We need one horizontal deck for a small underwater vehicle. Datum: midway between the two upright thrusters; x port, y aft, mm.

Screwed to it:
- M4: side plates (±115; −60, 62, 100), electronics box (±53; 43, 229), upright thruster clamps (±69, ±13), bow thruster clamps (±105.5, −85.4) and (±131.7, −115.6).
- M5: float tie rods (±115; −128, 135), with 16 mm posts standing on top; cable clips (±76.5, 150).
- Tow shackle: 5 mm pin at (0, 266), 7 mm gap.

A 120 × 60 foam block is bonded underneath at (0, 192). Upright jets, 110 across, pass at (±140, 0). The bow ducts rise 3 above the underside, ahead of lines from (±40, −85) to (±100, −154).

Lifting by one handle pulls 85 N up at a fore tie; the side plates end at y = −66. Fresh and sea water.

Everything meets in one plane, so a flat plate does it. Polycarbonate is tough, doesn't corrode and weighs little in water. For a single piece I cut it from sheet on a router, with no tooling.

Thickness is 6 mm, which also enters the shackle's 7 mm gap. The worst bending is at the fore ties: 85 N, 62 mm ahead of the side plate, on a section about 86 mm wide gives 85 × 62 / (86 × 6² / 6) = 10 MPa.

I cut the sides back to a 56 mm radius round each upright jet, 1 mm outside its edge. The front is open in the middle, and its edges run almost parallel to the bow ducts' rims, 10 to 11 mm behind them. The stern narrows to a tongue that ends 10 mm behind the tow pin, inside the shackle's bow. Three rounded windows remove material where nothing is screwed down. Holes are 4.5 mm for M4 and 5.5 mm for M5.

The model, in build123d:

```python
"""Deck."""

import math
from build123d import *

SIDES = (-1, 1)  # starboard, port
CLEAR = {2: 2.4, 3: 3.4, 4: 4.5, 5: 5.5, 6: 6.6}
UPRIGHT_X, UPRIGHT_Z = 140, 120
LEVEL_TAIL, LEVEL_TOE = (225, 8), 41  # tail of a level thruster; its angle from the cross direction
BOW_Z, AFT_Z = 212, 84
CLAMP_AT = 141
CLAMP_FOOT = 56
FOOT_HOLES = 20
JET_R, JET_EDGE = 56, 4
FOOT_AT = 71
FOOT_SPREAD = 13
FRAME_X = 115
PLATE_T = 6
DECK_Z = BOW_Z + CLAMP_FOOT
DECK_SCREWS = (-60, 62, 100)
DECK_HALF = [(40, -70, 10), (104, -141, 8), (143, -141, 12), (143, -98, 10), (126, -70, 20), (126, 168, 20), (66, 205, 20), (66, 240, 8), (40, 240, 20), (9, 276, 10)]
TOW_PIN = (0, 266)
DECK_WINDOWS, WINDOW_R = [((0, 118), (86, 124)), *[((s * 86, 98), (34, 76)) for s in SIDES]], 14  # under the housing and beside it
LOW_CAMERA_Y = 40
CLIP_AT = (92, 150)
CLIP_HX = 15.5
CLIP_HOLES = [(s * (CLIP_AT[0] - CLIP_HX), CLIP_AT[1]) for s in SIDES]
TIE_Y = (-128, 135)
TIES = [(s * FRAME_X, y) for y in TIE_Y for s in SIDES]
BOX_W = 120
BOX_L = 200
BOX_Y = 136
BOX_CORNERS = [(sx * (BOX_W / 2 - 7), sy * (BOX_L / 2 - 7)) for sx in SIDES for sy in SIDES]


def outline(corners):
    """A face through (x, y, r) corners, each rounded to r; a negative r is a chamfer."""
    ends = []
    for before, (x, y, *r), after in zip(corners[-1:] + corners, corners, corners[1:] + corners[:1]):
        at, r = Vector(x, y), r[0] if r else 0
        a, b = (Vector(*before[:2]) - at).normalized(), (Vector(*after[:2]) - at).normalized()
        half = math.radians(a.get_angle(b)) / 2
        back = r / math.tan(half) if r > 0 else -r
        ends.append((at + a * back, at + (a + b).normalized() * (r / math.sin(half) - r), at + b * back, r))
    edges = []
    for (start, middle, end, r), following in zip(ends, ends[1:] + ends[:1]):
        if r:
            edges.append(Edge.make_three_point_arc(start, middle, end) if r > 0 else Edge.make_line(start, end))
        edges.append(Edge.make_line(end, following[0]))
    face = Face(Wire(edges))
    return face if face.normal_at().Z > 0 else -face


def both_halves(half):
    """The corners of an outline that is symmetric about x = 0."""
    return half + [(-x, y, r) for x, y, r in reversed(half)]


def level_axis(side, end, z):
    """Tail and direction of a level thruster; end is -1 at the bow and 1 aft."""
    toe = math.radians(LEVEL_TOE)
    return Vector(side * LEVEL_TAIL[0], end * LEVEL_TAIL[1], z), Vector(-side * math.cos(toe), end * math.sin(toe), 0)


def thruster_places():
    """Each thruster's place (z along it, x to its elbow) and its clamp's (y to the foot): upright, bow, aft."""
    for side in SIDES:
        tail = Vector(side * UPRIGHT_X, 0, UPRIGHT_Z)
        yield Plane(tail, (-side, 0, 0), (0, 0, 1)), Plane((tail.X, 0, DECK_Z), (0, side, 0), (0, 0, 1))
    for end, z, droop in ((-1, BOW_Z, 55), (1, AFT_Z, 0)):
        for side in SIDES:
            tail, way = level_axis(side, end, z)
            inboard = Vector(0, 0, side * end).cross(way)
            elbow = inboard * math.cos(math.radians(droop)) - Vector(0, 0, math.sin(math.radians(droop)))
            yield Plane(tail, elbow, way), Plane(tail + way * CLAMP_AT, inboard, way * -side)


THRUSTERS, CLAMPS = map(list, zip(*thruster_places()))
CLAMPS.append(Plane((0, LOW_CAMERA_Y, AFT_Z), (-1, 0, 0), (0, -1, 0)))
UPRIGHT_HOLES = [tuple(c.from_local_coords((s * FOOT_SPREAD, FOOT_AT, 0)))[:2] for c in CLAMPS[:2] for s in SIDES]
FOOT_SCREWS = [c.from_local_coords((s * FOOT_HOLES, CLAMP_FOOT, 0)) for c in CLAMPS[2:] for s in SIDES]
DECK_HOLES = [(p.X, p.Y) for p in FOOT_SCREWS[:4]] + [(s * FRAME_X, y) for s in SIDES for y in DECK_SCREWS] + [(x, BOX_Y + y) for x, y in BOX_CORNERS]

with BuildPart() as deck:
    with BuildSketch() as plan:
        add(outline(both_halves(DECK_HALF)))
        with Locations(*[(s * UPRIGHT_X, 0) for s in SIDES]):
            Circle(JET_R, mode=Mode.SUBTRACT)
        fillet(plan.vertices().filter_by(lambda v: abs(v.X) > FRAME_X and abs(v.Y) < JET_R), JET_EDGE)
        for middle, size in DECK_WINDOWS:
            with Locations(middle):
                RectangleRounded(*size, WINDOW_R, mode=Mode.SUBTRACT)
        with Locations(*DECK_HOLES, *UPRIGHT_HOLES):
            Circle(CLEAR[4] / 2, mode=Mode.SUBTRACT)
        with Locations(*TIES, *CLIP_HOLES, TOW_PIN):
            Circle(CLEAR[5] / 2, mode=Mode.SUBTRACT)
    extrude(amount=PLATE_T)

result = deck.part
```
